A timer's front needs a plate with two scales, each read against the pointer of a knob with a 14.2 mm skirt. From the centre of a well 44 mm square and 1.4 mm deep, the knob axes lie at (±10, -3.7), where 7 mm bushes pass and 11 mm washers clamp the plate, and 3 mm lamps show at (±16.3, -14.6). Each scale runs from 0.5 to 20 s over 225 degrees, centred on the top, with marks no more than 1.5 s apart. Live electronics lie behind it, so the plastic must be V-0; yearly need 20,000.

Twenty steps over 225 degrees put the ticks 11.25 degrees and 0.98 s apart, inside the 1.5 s asked. I mould them into a 1 mm plate of PC-ABS V0, sunk 0.25 mm, so they can't rub off and no printing step follows. In the mould they are ridges on the cavity's face.

From bare ticks nobody can read seconds or tell the on time from the off time. So each scale has 0.5 below its left end tick and 20 below its right one, 2 mm high, with "OFF s" above the left scale and "ON s" above the right, 3 mm high, all sunk 0.25 mm like the ticks. The figures clear the knobs' skirts by about 0.5 mm. Between the knobs, the left scale's 20 and the right scale's 0.5 stand 1.8 mm apart, so they don't run together into one number.

Every second tick is long and 0.8 mm wide; those between are shorter and 0.4 mm wide. All start 6.5 mm from the axis, under the skirt's edge, so no gap shows.

With the axes 20 mm apart, full-length ticks, which reach 11 mm from the axis, would run into each other. I stop their centre lines 9.6 mm toward the middle, which keeps about 0.5 mm between the two fans.

The plate is 43.6 mm square, 0.2 mm clear all round, and lies 0.4 mm below the well's rim. Holes are 7.4 mm for the bushes and 3.8 mm for the lamps.

The part in CadQuery (millimetres):

```python
"""Dial. The face looks up."""

from math import cos, radians
import cadquery as cq

CORNER_R = 0.6
DIAL, DIAL_T = 43.6, 1
KNOB_X, KNOB_Y = 10, -3.7
LAMP_X = 16.3
LAMP_Y = -14.6
LAMP_WINDOW = 3.8
TICKS, TICK_STEP, TICK_ROOT, TICK_DEPTH = 21, 11.25, 6.5, 0.25
MAJOR_R, MAJOR_W, MINOR_R, MINOR_W, FAN_IN, FAN_OUT = 11, 0.8, 9.6, 0.4, 9.6, 10.3
KNOBS = [(KNOB_X, KNOB_Y), (-KNOB_X, KNOB_Y)]  # on time (right), off time (left)
LAMPS = [(LAMP_X, LAMP_Y), (-LAMP_X, LAMP_Y)]  # relay (right), supply (left)
BUSH_HOLE = 7.4
FIGURE_H, FIGURE_X, FIGURE_Y, NAME_H, NAME_Y = 2, 7.5, -7, 3, 12.5  # places are from the knob's axis
# Width and outlines of each character, in fifths of a capital's height; drawn here, so that no font is needed
GLYPHS = {
    " ": (1, []),
    ".": (1, [[(0, 0), (1, 0), (1, 1), (0, 1)]]),
    "0": (3, [[(0.5, 0), (2.5, 0), (3, 0.5), (3, 4.5), (2.5, 5), (0.5, 5), (0, 4.5), (0, 0.5)], [(1, 1), (2, 1), (2, 4), (1, 4)]]),
    "2": (3, [[(0, 0), (3, 0), (3, 1), (1, 1), (1, 2), (3, 2), (3, 5), (0, 5), (0, 4), (2, 4), (2, 3), (0, 3)]]),
    "5": (3, [[(0, 0), (3, 0), (3, 3), (1, 3), (1, 4), (3, 4), (3, 5), (0, 5), (0, 2), (2, 2), (2, 1), (0, 1)]]),
    "F": (3, [[(0, 0), (1, 0), (1, 2), (2.5, 2), (2.5, 3), (1, 3), (1, 4), (3, 4), (3, 5), (0, 5)]]),
    "N": (4, [[(0, 0), (1, 0), (1, 3), (3, 0), (4, 0), (4, 5), (3, 5), (3, 2), (1, 5), (0, 5)]]),
    "O": (4, [[(1, 0), (3, 0), (4, 1), (4, 4), (3, 5), (1, 5), (0, 4), (0, 1)], [(1, 1), (3, 1), (3, 4), (1, 4)]]),
    "s": (2.1, [[(0, 0), (1.7, 0), (2.1, 0.4), (2.1, 1.4), (0.7, 2.4), (0.7, 2.8), (2.1, 2.8),
                 (2.1, 3.5), (0.4, 3.5), (0, 3.1), (0, 2.1), (1.4, 1.1), (1.4, 0.7), (0, 0.7)]]),
}


def ticks(x):
    """Direction, outer radius and width of each tick round the knob at x; they stop short of the other scale and of the bezel."""
    for k in range(TICKS):
        angle = 90 + (k - TICKS // 2) * TICK_STEP
        reach, width = (MINOR_R, MINOR_W) if k % 2 else (MAJOR_R, MAJOR_W)
        inward = -cos(radians(angle)) * x / KNOB_X
        room = FAN_IN if inward > 0 else FAN_OUT
        yield angle, reach if reach * abs(inward) < room else room / abs(inward), width


def engrave(plate, text, x, y, height):
    """Sinks a text as deep as the ticks; it is centred on x and stands on y."""
    unit = height / 5
    x -= (sum(GLYPHS[char][0] + 1 for char in text) - 1) * unit / 2
    for char in text:
        width, outlines = GLYPHS[char]
        if outlines:
            glyph = cq.Workplane("XY", origin=(x, y, DIAL_T))
            for outline in outlines:
                glyph = glyph.polyline([(u * unit, v * unit) for u, v in outline]).close()
            plate = plate.cut(glyph.extrude(-TICK_DEPTH))
        x += (width + 1) * unit
    return plate


dial = (
    cq.Workplane("XY")
    .box(DIAL, DIAL, DIAL_T, centered=(True, True, False))
    .edges("|Z")
    .fillet(CORNER_R)
    .faces(">Z")
    .workplane(origin=(0, 0, DIAL_T))
    .pushPoints(KNOBS)
    .hole(BUSH_HOLE)
    .pushPoints(LAMPS)
    .hole(LAMP_WINDOW)
)

for x, y in KNOBS:
    for angle, reach, width in ticks(x):
        tick = (
            cq.Workplane("XY", origin=(x, y, DIAL_T))
            .transformed(rotate=(0, 0, angle))
            .moveTo((TICK_ROOT + reach) / 2, 0)
            .rect(reach - TICK_ROOT, width)
            .extrude(-TICK_DEPTH)
        )
        dial = dial.cut(tick)
    # Seconds at the ends of the scale, and the knob's name above it
    dial = engrave(dial, "0.5", x - FIGURE_X, y + FIGURE_Y, FIGURE_H)
    dial = engrave(dial, "20", x + FIGURE_X, y + FIGURE_Y, FIGURE_H)
    dial = engrave(dial, "ON s" if x > 0 else "OFF s", x, y + NAME_Y, NAME_H)

result = dial
```
